The male end of a mains splitter is an IEC 60320 C14 inlet. This piece forms its recess and holds its three pins. Datum: mouth at y = 0, centre of the face.

- Recess 24.0–24.5 × 16.0–16.5 mm, 16.0–17.2 mm deep, two upper corners chamfered.
- Pins 2 mm wide and 4 mm high, centred at (-7, -2), (7, -2) and (0, 2); notched 1.8 to 4.2 mm behind the recess floor, with tails to 12 mm behind it.
- Conductors are joined to the tails from y = 24.5; keep 2 mm clear of them.
- A rigid plastic core, 20.6 × 14.4 mm, is moulded on behind y = 19 and must hold this piece.
- Loads through the core: 100 N pull, or 4.75 N·m of bending.
- Pins reach 70 °C; flame retardant.
- Outside at most 32 × 23 mm. 100,000 a year.

PBT-GF30 V0 keeps its shape beside a 70 °C pin and resists flame. Moulding it round the pins fixes their pitch in one step, and the plastic fills their notches.

The recess is 24.4 × 16.4 mm at the mouth and 16.5 mm deep. With 0.5° of draft it is still 24.1 × 16.1 mm at the floor. The outside tapers the same way, so the wall stays 2.1 mm.

Behind the floor an 18 × 10 mm boss brings the plastic round the pins to 6 mm in length and ends at y = 22.5. Two lips, 11 mm wide and 1 mm high, let the core grip it. A 100 N pull bears 100 / 22 = 4.5 MPa on them. Bending could put 4,750 / 11 = 432 N on one lip if the pins took no share, so that case must be tested. Two holes and a slot core out the boss and give the core more to key into.

CAD program (build123d, mm):

```python
"""Shroud."""

from functools import cache
from build123d import *

DRAFT = 0.5  # smooth faces
POLE_X, POLE_Z = 7, 2
LINE, NEUTRAL, EARTH = (-POLE_X, -POLE_Z), (POLE_X, -POLE_Z), (0, POLE_Z)
SHROUD = (28.6, 20.6, 5.5, 3, 1)
SHROUD_L, RIM_R, MOUTH_CHAMFER = 19, 0.8, 0.3
RECESS, RECESS_L = (24.4, 16.4, 4.8, 2, 0.5), 16.5  # IEC 60320 C14
BOSS, BOSS_L = (18, 10, 3, 1, 1), 3.5  # carries the pins
BOSS_END = SHROUD_L + BOSS_L
BOSS_HOLE_D, BOSS_HOLE_AT = 2.4, (4.2, 2.5)  # coring
BOSS_SLOT, BOSS_SLOT_Z = (8, 2.4), -2.6  # coring
HOOK_W, HOOK_H, HOOK_T = 11, 1, 1.5  # two lips on the boss anchor it in the core
PIN_T, PIN_W = 2, 4
POWER_PIN_L, EARTH_PIN_L = 12.2, 15.2
TIP_L, TIP_T, TIP_W = 2, 1, 2.6
PIN_TAIL = 12  # behind the floor of the recess
NOTCH_Y, NOTCH_L, NOTCH_H = 3, 2.4, 0.5  # keys the pin in the boss
POCKET_R = 0.4
CORE_DRAFT = 1
*POWER_PINS, EARTH_PIN = [Pos(x, RECESS_L, z) * Rot(0, 90, 0) for x, z in (LINE, NEUTRAL, EARTH)]


def backward(y):
    """The plane across the product at y that looks to -Y."""
    return Plane.XZ.offset(-y)


def forward(y):
    """The plane across the product at y that looks to +Y; its x is reversed."""
    return Plane((0, y, 0), x_dir=(-1, 0, 0), z_dir=(0, 1, 0))


def both_sides(point):
    return point, (-point[0], point[1])


def keyed(w, h, key, lower_r, upper_r):
    """The coupler's outline, with two chamfered corners."""
    with BuildSketch() as outline:
        Polygon((-w / 2, -h / 2), (w / 2, -h / 2), (w / 2, h / 2 - key), (w / 2 - key, h / 2), (key - w / 2, h / 2), (-w / 2, h / 2 - key), align=None)
        fillet(outline.vertices().filter_by(lambda v: v.Y > 0), upper_r)
        fillet(outline.vertices().group_by(Axis.Y)[0], lower_r)
    return outline.sketch


def pin_corners(length):
    """A pin's outline; y = 0 at the floor of the recess."""
    edge, near, far = PIN_W / 2, NOTCH_Y - NOTCH_L / 2, NOTCH_Y + NOTCH_L / 2
    notch = [(edge, near), (edge - NOTCH_H, near + NOTCH_H), (edge - NOTCH_H, far - NOTCH_H), (edge, far)]
    side = [(TIP_W / 2, -length), (edge, TIP_L - length), *notch, (edge, PIN_TAIL)]
    return side + [(-x, y) for x, y in reversed(side)]


@cache
def make_pin(length):
    with BuildPart() as pin:
        with BuildSketch():
            Polygon(*pin_corners(length), align=None)
        extrude(amount=PIN_T / 2, both=True)
        with BuildSketch(Plane.YZ):  # bevels on the broad faces of the tip
            Polygon((-length, TIP_T / 2), (TIP_L - length, PIN_T / 2), (-length, PIN_T / 2), align=None)
            mirror(about=Plane.XZ)
        extrude(amount=PIN_W / 2, both=True, mode=Mode.SUBTRACT)
    return pin.part


def make_power_pin():
    return make_pin(POWER_PIN_L)


def make_earth_pin():
    return make_pin(EARTH_PIN_L)


def pins():
    return [place * make_power_pin() for place in POWER_PINS] + [EARTH_PIN * make_earth_pin()]


def boss_coring():
    """Three hollows in the back of the shroud's boss; the core keys into them."""
    with BuildPart() as coring:
        with BuildSketch(backward(BOSS_END)):
            with Locations(*both_sides(BOSS_HOLE_AT)):
                Circle(BOSS_HOLE_D / 2)
            with Locations((0, BOSS_SLOT_Z)):
                SlotOverall(*BOSS_SLOT)
        extrude(amount=BOSS_L, taper=CORE_DRAFT)
    return coring.part


@cache
def shroud_form():
    """The outside of the shroud."""
    with BuildPart() as form:
        with BuildSketch(forward(0)):
            add(keyed(*SHROUD))
        extrude(amount=SHROUD_L, taper=DRAFT)
        fillet(form.edges().group_by(Axis.Y)[0], RIM_R)
        with BuildSketch(forward(SHROUD_L)):
            add(keyed(*BOSS))
        extrude(amount=BOSS_L)
        with BuildSketch(backward(BOSS_END)):
            RectangleRounded(HOOK_W, BOSS[1] + 2 * HOOK_H, POCKET_R)
        extrude(amount=HOOK_T)
    return form.part


@cache
def make_shroud():
    with BuildPart() as shroud:
        add(shroud_form())
        with BuildSketch(forward(0)):
            add(keyed(*RECESS))
        extrude(amount=RECESS_L, taper=DRAFT, mode=Mode.SUBTRACT)
        chamfer(shroud.faces().sort_by(Axis.Y)[0].inner_wires()[0].edges(), MOUTH_CHAMFER)
        add([boss_coring(), *pins()], mode=Mode.SUBTRACT)
    return shroud.part


result = make_shroud()
```
